Job: turn half a revolution of a small shaft into the lift of a tube clamp.
- The shaft ends in a 5.03 mm square, 5.5 long, against a 9.96 mm shoulder. The joint must hold by itself, endways and in torque.
- A ball bearing, 25 × 32 × 4 with an inner ring 27.2 across, goes round this part. Its outer ring rolls in a straight track that lets the bearing's centre move 8.5 mm each way.
- The clamp must lift at least 15.5 mm, while the shaft stops 5° past dead centre at both ends.
- The track is 6.5 deep; the bearing must keep clear of its floor.
- The bearing carries 175 N, and the lever's torque reaches 560 N mm.
- Wiped with ethanol, never greased.
- 3,000 a year.

Lift sets the throw. With 8 mm, the lift is 2 × 8 × cos 5° = 15.9 mm, and the bearing still has 0.5 mm to spare at each end of its track.

The part is turned from 303 stainless. Its seat is 25.006 mm, a light press in the bearing's bore. A 1.5 mm rim behind the seat stops the bearing, and with the 4 mm bearing it makes up the 5.5 mm length of the square. The rim is 26.8 mm across, so it touches the inner ring only and never rubs the outer one.

The square hole is drilled and broached to 5.00 mm, 8 mm off centre. Against the 5.03 mm shaft this press fit is the only fastening, so the flats of both parts need close limits.

The hole comes near the edge: its outer corners leave 1.7 mm of metal under the seat. That is why the bearing can't be much smaller at this throw. Both ends are chamfered 0.3 mm to start the bearing.

The part in build123d (millimetres):

```python
"""Eccentric."""

from build123d import *

CAM_BEARING = (25, 32, 4, 27.2)
CAM_SQUARE = 5
THROW = 8
ECCENTRIC_T = 5.5
ECCENTRIC_RIM = 26.8
ECCENTRIC_D = CAM_BEARING[0] + 0.006
UP = (Align.CENTER, Align.CENTER, Align.MIN)
CUT = Mode.SUBTRACT

with BuildPart() as eccentric:
    Cylinder(ECCENTRIC_D / 2, ECCENTRIC_T, align=UP)
    Cylinder(ECCENTRIC_RIM / 2, ECCENTRIC_T - CAM_BEARING[2], align=UP)
    ends = eccentric.edges().filter_by(GeomType.CIRCLE).group_by(Axis.Z)
    chamfer(ends[0] + ends[-1], 0.3)
    with Locations((0, -THROW)):
        Box(CAM_SQUARE, CAM_SQUARE, ECCENTRIC_T, align=UP, mode=CUT)

result = eccentric.part
```
